- Piston and connecting rod of an oil-free compressor that rocks in its bore, 4.4° each way at 1,380 rpm.
- Datum: centre of the big-end bearing; z toward the cylinder, x along the shaft.
- Bearing: steel, 55 mm outside, 10 mm wide, on a 7 mm throw. It runs hot and must stay gripped.
- Crank cheek: 6.5 mm from the bearing's mid-plane. The crank room's radius is 55 mm round the shaft.
- Bore: 64 mm.
- Cup seal: 1 mm PTFE with a 48 mm hole, its underside at z = 87.5 mm.
- Retainer above the cup: M5 x 16 countersunk screw, and two holes 9.8 mm wide at (-13, 12) and (13, -12) that can stop it turning.
- At top dead centre a valve screw's head comes down to z = 92.6 mm over the first hole.
- Load: 2.8 kN push.
- 80,000 a year.

Rod and crown are one die-casting in A380 aluminium, since the piston may rock and needs no pin. Low mass also keeps the shaking force down.

The shank is an I-section, 20 x 10 mm with a 3.2 mm web. Its area is about 118 mm², so 2.8 kN gives 24 MPa.

Hot aluminium grows more than the steel bearing and would let go of it. The 55 mm eye is therefore slit and drawn together by an M4 screw, with a spot face for a spring washer that keeps up the grip.

The crown is 61 mm across and leaves the sealing to the cup. A 0.9 mm step inside the cup's hole seats the retainer after the 1 mm cup has been nipped by 0.1 mm. A 0.2 mm bead bites into the PTFE. Two pips enter the retainer's holes and end at z = 91.5 mm, 1.1 mm below the valve screw.

The eye and threads are machined after casting.

CAD program (FreeCAD, mm):

```python
"""Piston rod."""

import math
import FreeCAD as App
import Part
from FreeCAD import Vector

M4 = (4, 0.7)
M5 = (5, 0.8)
CLEAR = {M4: 4.5}
STOCK = 0.5  # machining stock on die castings
BIG_END = (35, 55, 10)
LUG_Y, LUG_Z, SLIT, ROD_TAP = 10, -35.5, 2, 14
SPOT_D = 11
PISTON_D = 61
PIP_D = 10
CUP_Z = 87.5
CUP_T = 1
CUP_HOLE = 48
CUP_NIP = 0.1
BEAD_D = 53
BEAD_H = 0.2
REED_X = 13
REED_Y = 12
SIDES = (1, -1)

RETAINER_Z = CUP_Z + CUP_T - CUP_NIP
PIPS = [(-s * REED_X, s * REED_Y) for s in SIDES]


def arc(y, z, r, start, end):
    """Start, middle and end of an arc, angles in radians from Y towards Z."""
    return [(y + r * math.cos(a), z + r * math.sin(a)) for a in (start, (start + end) / 2, end)]


def outline(x, corners):
    """A closed wire at x; each corner is one sharp point or the three points of an arc."""
    corners = [[Vector(x, y, z) for y, z in corner] for corner in corners]
    edges = []
    for corner, following in zip(corners, corners[1:] + corners[:1]):
        if len(corner) == 3:
            edges.append(Part.Arc(*corner).toShape())
        if corner[-1].distanceToPoint(following[0]) > 1e-6:
            edges.append(Part.makeLine(corner[-1], following[0]))
    return Part.Wire(edges)


def drafted(plan, x, height, taper):
    """A drafted solid along X; plan(inset) gives the corners of its outline."""
    inset = abs(height) * math.tan(math.radians(taper))
    return Part.makeLoft([outline(x, plan(0)), outline(x + height, plan(inset))], True, True)


def pad(w, h, r, height, origin, taper):
    """A drafted block with rounded corners."""
    x, y, z = origin

    def plan(inset):
        return [
            arc(y + sy * (w / 2 - r), z + sz * (h / 2 - r), r - inset, i * math.pi / 2, (i + 1) * math.pi / 2)
            for i, (sy, sz) in enumerate(((1, 1), (-1, 1), (-1, -1), (1, -1)))
        ]

    return drafted(plan, x, height, taper)


def rod_frame(eye):
    """One half of the eye and shank, with the neck and shoulders rounded."""
    half, r = 10, 12
    neck_z = math.sqrt((eye + r) ** 2 - (half + r) ** 2)
    neck = math.atan2(neck_z, half + r)
    slope = math.atan2(half - 3, 76 - 68)
    t = r * math.tan(slope / 2)

    def plan(inset):
        top_y = 3 - inset * (1 - math.sin(slope)) / math.cos(slope)
        return [
            [(top_y, 76 - inset)],
            [(-top_y, 76 - inset)],
            arc(r - half, 68 - t, r - inset, math.pi - slope, math.pi),
            arc(-half - r, neck_z, r + inset, 0, -neck),
            arc(0, 0, eye - inset, math.pi - neck, 2 * math.pi + neck),
            arc(half + r, neck_z, r + inset, math.pi + neck, math.pi),
            arc(half - r, 68 - t, r - inset, 0, slope),
        ]

    return drafted(plan, 0, BIG_END[2] / 2, 3)


def rod_casting():
    eye, under = BIG_END[1] / 2 + 4.5, CUP_Z - 3
    lug = pad(2 * LUG_Y, 11, 1, 4, (0, 0, LUG_Z + 1), 2)
    seat = pad(3, 13, 1, 4.8, (0, 1.5 - LUG_Y - STOCK, LUG_Z + 2), 2)  # seat of the washer

    def web_plan(inset):
        rise = under + 1 - 60
        dy = inset * math.hypot(25 - 7, rise) / rise
        return [[(7 - dy, 60)], [(25 - dy, under + 1)], [(dy - 25, under + 1)], [(dy - 7, 60)]]

    web = drafted(web_plan, 0, 2, 3)
    pocket = pad(12, 35, 3, 1.6 - BIG_END[2] / 2, (BIG_END[2] / 2, 0, eye + 18), 6)
    floor = [e for e in pocket.Edges if all(v.X < 1.7 for v in e.Vertexes)]
    pocket = pocket.makeFillet(1, floor)
    rod = rod_frame(eye).fuse([lug, seat, web]).cut(pocket)
    rod = rod.fuse(rod.mirror(Vector(0, 0, 0), Vector(1, 0, 0)))

    r = 2
    slope = math.atan2(3, PISTON_D / 2 - 5.5)
    round_z = under - 3 + r * math.tan(slope) - r / math.cos(slope)
    profile = outline(0, [
        [(0, 69)],
        arc(5.5 - r, 69 + r, r, -math.pi / 2, 0),
        arc(5.5 + r, round_z, r, math.pi, math.pi / 2 + slope),
        [(PISTON_D / 2, under)],
        [(PISTON_D / 2, CUP_Z)],
        [(BEAD_D / 2 + 0.4, CUP_Z)],
        *[[(BEAD_D / 2 + 0.15 * s, CUP_Z + BEAD_H)] for s in SIDES],
        [(BEAD_D / 2 - 0.4, CUP_Z)],
        [(CUP_HOLE / 2 - 0.1, CUP_Z)],
        [(CUP_HOLE / 2 - 0.2, RETAINER_Z)],
        [(0, RETAINER_Z)],
    ])  # the retainer nips the cup, then seats
    face = Part.Face(profile).rotated(Vector(0, 0, 0), Vector(0, 0, 1), -90)
    crown = face.revolve(Vector(0, 0, 0), Vector(0, 0, 1), 360)

    pip_r, pip_h = (PIP_D - 0.7) / 2, CUP_Z + 4 - RETAINER_Z
    pips = [
        Part.makeCone(pip_r, pip_r - pip_h * math.tan(math.radians(5)), pip_h, Vector(x, y, RETAINER_Z))
        for x, y in PIPS
    ]  # keep the retainer from turning
    return rod.fuse(crown).fuse(pips).removeSplitter()


def make_piston_rod():
    rod = rod_casting()
    rod = rod.cut(Part.makeCylinder(BIG_END[1] / 2, 20, Vector(-10, 0, 0), Vector(1, 0, 0)))
    rod = rod.cut(Part.makeBox(20, SLIT, -2 * LUG_Z, Vector(-10, -SLIT / 2, 2 * LUG_Z)))
    rod = rod.cut(Part.makeCylinder(M5[0] / 2, RETAINER_Z - CUP_Z + ROD_TAP, Vector(0, 0, CUP_Z - ROD_TAP)))
    for d, start, end in ((M4[0], 0, 2 * LUG_Y), (CLEAR[M4], -LUG_Y, 0), (SPOT_D, -2 * LUG_Y, -LUG_Y)):
        rod = rod.cut(Part.makeCylinder(d / 2, end - start, Vector(0, start, LUG_Z), Vector(0, 1, 0)))
    return rod.removeSplitter()


result = make_piston_rod()
Part.show(result)
```
